Our shaker's frameless motor needs a housing that also holds the spindle's lower bearing. We build 2,000 a year.

It hangs from an iron chassis, in a bore of 57.00 mm, 14 mm deep. The flat shoulder at the bore's top is the datum; depths run down from it. Four 4.5 mm holes on a 34 mm square come down through the shoulder, with 6 mm of iron under their screw heads.

- Stator: 40 mm outside, stack from 12 to 20 mm deep. Its windings, 37 mm across, reach from 8.4 to 26.1. The rotor runs in it with a gap of 0.4 mm.
- Ball bearing 608 with C3 clearance, 22 × 7 mm: from 30 to 37 mm deep.
- Motor cable, 4 mm: leaves to the rear at 25 mm.
- A weight turns below 41.5 mm.

At 3,000 rpm the bearing takes 160 N, which turns with the spindle. The motor's torque is 0.095 N m. The inside of the case is dry.

Rotor and stator are only 0.4 mm apart, so bearing seat, stator seat and outside must share one axis. I turn them from 6061-T6 bar in one chucking. The aluminium also leads the windings' heat to the chassis.

The outside is 56.96 mm, which slides into the bore with 0.04 mm of play, and the length is 40 mm, 1.5 mm clear of the weight. The bearing hangs 33.5 mm below the shoulder, so its pull tips the housing with 160 × 33.5 = 5.4 N m. Four M4 screws hold the top face against the shoulder. The wall round the stator is 8.5 mm thick, which leaves at least 1.9 mm on either side of their threads. The top's outer edge has a 0.5 mm chamfer. A sharp edge, with only 0.02 mm of room all round, would ride on the radius that a boring tool leaves in the corner of the chassis's bore, about 0.4 mm, and keep the face off the shoulder.

The bearing's load turns, and a loose outer ring would creep. Its seat is therefore 0.015 mm under size, for a press fit.

The stator seat is 40.05 mm, with room for adhesive, and ends in a ledge. Below that, a 38.5 mm bore clears the windings. A 5 mm side hole lets the cable out.

The model, in OpenSCAD:

```openscad
// Motor housing. It holds the stator and the spindle's lower bearing, and is centred in the chassis.
// Heights are above the bench: the chassis's shoulder is at z = 72, so a depth below it is 72 - z. The rear is +Y.

$fn = 96;
eps = 0.01;

BEARING = [8, 22, 7];  // bore, outside and width of ball bearing 608: shielded (2Z), with a light grease of 26 mm2/s
PRESS = 0.015;
LEAD_IN = 0.5;
SEAT_D = BEARING[1] - PRESS;
BEARING_W = BEARING[2];
SHOULDER_D = 19;
TAIL_Z = 35;
MOTOR_D = 57;
MOTOR_PLAY = 0.04;
MOTOR_CHAMFER = 0.5;  // clears the tool radius in the corner of the chassis's bore
MOTOR_Z = [32, 72];
MOTOR_HOLES = [for (y = [-17, 17], x = [-17, 17]) [x, y]];
MOTOR_TAP = 9;
MOTOR_LEAD = [5, 47];
STATOR = [25.5, 40, 8];
STATOR_Z = 52;
STATOR_SEAT_D = STATOR[1] + 0.05;
WINDING_ROOM_D = 38.5;

low = MOTOR_Z[0];
high = MOTOR_Z[1];
mouth = TAIL_Z + BEARING_W + LEAD_IN;

// The wall, with the bearing's shoulder, seat and lead-in, the winding room, the stator's seat and the top's chamfer.
module shell() {
    rotate_extrude()
        polygon([
            [SHOULDER_D / 2, low],
            [(MOTOR_D - MOTOR_PLAY) / 2, low],
            [(MOTOR_D - MOTOR_PLAY) / 2, high - MOTOR_CHAMFER],
            [(MOTOR_D - MOTOR_PLAY) / 2 - MOTOR_CHAMFER, high],
            [STATOR_SEAT_D / 2, high],
            [STATOR_SEAT_D / 2, STATOR_Z],
            [WINDING_ROOM_D / 2, STATOR_Z],
            [WINDING_ROOM_D / 2, mouth],
            [SEAT_D / 2 + LEAD_IN, mouth],
            [SEAT_D / 2, mouth - LEAD_IN],
            [SEAT_D / 2, TAIL_Z],
            [SHOULDER_D / 2, TAIL_Z]
        ]);
}

module housing() {
    difference() {
        shell();
        for (p = MOTOR_HOLES)
            translate([p[0], p[1], high - MOTOR_TAP])
                cylinder(d = 4, h = MOTOR_TAP + eps);  // M4
        translate([0, 0, MOTOR_LEAD[1]])
            rotate([-90, 0, 0])
                cylinder(d = MOTOR_LEAD[0], h = MOTOR_D);
    }
}

housing();
```
